Needed: 60 a year of the lower end closure of a deep-sea instrument, through which all its outside connections pass. The datum is the tube's end face on the axis, with z into the tube, in mm.

- Seal against 15.1 MPa of sea water in a bore of 123 H8, 38 deep, with a 15° lead-in 3 long. The end face spans 124.6 to 138.4.
- A split ring retains the cap on deck. It leaves 139.6 in diameter from z = 0 to -8.4, then closes to a 116 bore out to z = -23, where the cylinder ends.
- Take five connectors: 7/16-20 UNF studs 13 long, each on a flat of 25, with sleeves 22 across and leads going inward.
- Take a zinc anode, 44 across, on one M6 screw. It must also protect the tube, whose bore is bare at z = 23 to 30.
- Carry a chassis at z = 34 on M4 screws at (±27, 13) and (±41, 13); its feet cover x = 18 to 48 on both sides, y up to 21.
- It must come out without damage.

Pressure pushes this cap home, so it needs a good shoulder and good seals more than strong fastenings. It is turned from 6061-T6 bar, then drilled and tapped on the mill.

Boss 15, flange 8 and spigot 34 make 57 of solid metal. As a plain plate it bends with 1.24 × 15.1 × (65/57)² = 24 MPa, which leaves plenty for the ports.

The spigot is 122.9, with two grooves of root 117.1 for 3.5 cord, squeezed about 15 %. A third groove, behind them in the dry, holds a contact spring that bonds cap and anode to the tube. A round relief of R2 at the spigot's root eases the flange's bending; pressure cycling is to be tested.

The anode sits in the centre. The ports lie on a radius of 40, at least 48° apart: 32.5 between centres for 22 sleeves, and clear of the chassis feet. Two notches, 3 deep under the flange, take wedges for removal.

The part in FreeCAD (millimetres):

```python
"""Connector cap. Here z = 0 is its outer face and z runs inward; the brief's datum, the tube's end face, lies at z = 23."""

import math
import FreeCAD as App
import Part
from FreeCAD import Vector

LOWER_LIP = 15
FLANGE_D = 139
FLANGE_H = 8
BOSS_D = 116
EDGE = 0.5
SPIGOT_D, SPIGOT_L, SPIGOT_LEAD = 122.9, 34, 2
SPIGOT_RELIEF_R, SPIGOT_RELIEF_DEPTH = 2, 1.2  # a round relief at the spigot's root, where the sea bends the flange; it runs out inside the tube's mouth
GROOVE_D = 117.1
GROOVE_W = 4.7
GROOVES = (9, 16)
BOND_GROOVE_D, BOND_GROOVE_W, BOND_Z = 121, 7, 23  # behind both seals, in the dry, a contact spring bonds each cap and its anode to the tube
PRY_D, PRY_R, PRY_H = 20, 65.5, 3  # two notches under the flange, by which nylon wedges lift it out
LOWER_CAP_H = LOWER_LIP + FLANGE_H + SPIGOT_L
PORT_D = 11.11
PORT_DRILL = 9.9
PORT_THREAD_L = 16
SPOT_D = 25
SPOT_DEPTH = 0.5
PORT_R, PORT_ANGLES = 40, {"1": 294, "2": 246, "3": 342, "4": 198, "serial": 60}
PORTS = {name: (PORT_R * math.cos(math.radians(a)), PORT_R * math.sin(math.radians(a))) for name, a in PORT_ANGLES.items()}
ANODE_THREAD_L = 11
FOOT_SCREWS, FOOT_THREAD_L = [(x, 13) for x in (-41, -27, 27, 41)], 11


def spigot_grooves():
    """Root diameter, width and distance from the shoulder of the two seal grooves and the contact spring's."""
    return [(GROOVE_D, GROOVE_W, z) for z in GROOVES] + [(BOND_GROOVE_D, BOND_GROOVE_W, BOND_Z)]


def cap_outline(lip):
    """A cap from its outer face inward: boss, flange and the spigot with its grooves."""
    boss, shoulder = BOSS_D / 2, lip + FLANGE_H
    outside = [(boss - EDGE, 0), (boss, EDGE), (boss, lip), (FLANGE_D / 2 - EDGE, lip), (FLANGE_D / 2, lip + EDGE), (FLANGE_D / 2, shoulder)]
    grooves = [corner for d, w, z in spigot_grooves() for corner in ((SPIGOT_D / 2, shoulder + z), (d / 2, shoulder + z), (d / 2, shoulder + z + w), (SPIGOT_D / 2, shoulder + z + w))]
    nose = [(SPIGOT_D / 2, shoulder + SPIGOT_L - SPIGOT_LEAD), (SPIGOT_D / 2 - EDGE, shoulder + SPIGOT_L)]
    run_out = SPIGOT_RELIEF_R - SPIGOT_RELIEF_DEPTH
    relief = [  # start, deepest point and end of the arc
        (SPIGOT_D / 2 + run_out, shoulder),
        (SPIGOT_D / 2 - SPIGOT_RELIEF_DEPTH, shoulder + SPIGOT_RELIEF_R),
        (SPIGOT_D / 2, shoulder + SPIGOT_RELIEF_R + math.sqrt(SPIGOT_RELIEF_R**2 - run_out**2)),
    ]
    return outside, relief, grooves + nose


def cap_blank(lip, ports):
    outside, relief, spigot = cap_outline(lip)
    height = lip + FLANGE_H + SPIGOT_L
    flange_side = Part.makePolygon([Vector(r, 0, z) for r, z in [(0, 0), *outside, relief[0]]])
    root = Part.Arc(*[Vector(r, 0, z) for r, z in relief]).toShape()
    spigot_side = Part.makePolygon([Vector(r, 0, z) for r, z in [relief[2], *spigot, (0, height), (0, 0)]])
    profile = Part.Face(Part.Wire(flange_side.Edges + [root] + spigot_side.Edges))
    cap = profile.revolve(Vector(0, 0, 0), Vector(0, 0, 1), 360)

    cuts = []
    for x, y in ports:
        cuts.append(Part.makeCylinder(SPOT_D / 2, SPOT_DEPTH, Vector(x, y, 0)))
        cuts.append(Part.makeCylinder(PORT_D / 2, PORT_THREAD_L, Vector(x, y, 0)))
        cuts.append(Part.makeCylinder(PORT_DRILL / 2, height, Vector(x, y, 0)))
    cuts.append(Part.makeCylinder(6 / 2, ANODE_THREAD_L))
    for side in (1, -1):
        cuts.append(Part.makeCylinder(PRY_D / 2, PRY_H, Vector(side * (PRY_R + PRY_D / 2), 0, lip + FLANGE_H - PRY_H)))
    return cap.cut(cuts)


blank = cap_blank(LOWER_LIP, PORTS.values())
cap = blank.cut([Part.makeCylinder(4 / 2, FOOT_THREAD_L, Vector(x, y, LOWER_CAP_H - FOOT_THREAD_L)) for x, y in FOOT_SCREWS])

result = cap
Part.show(result)
```
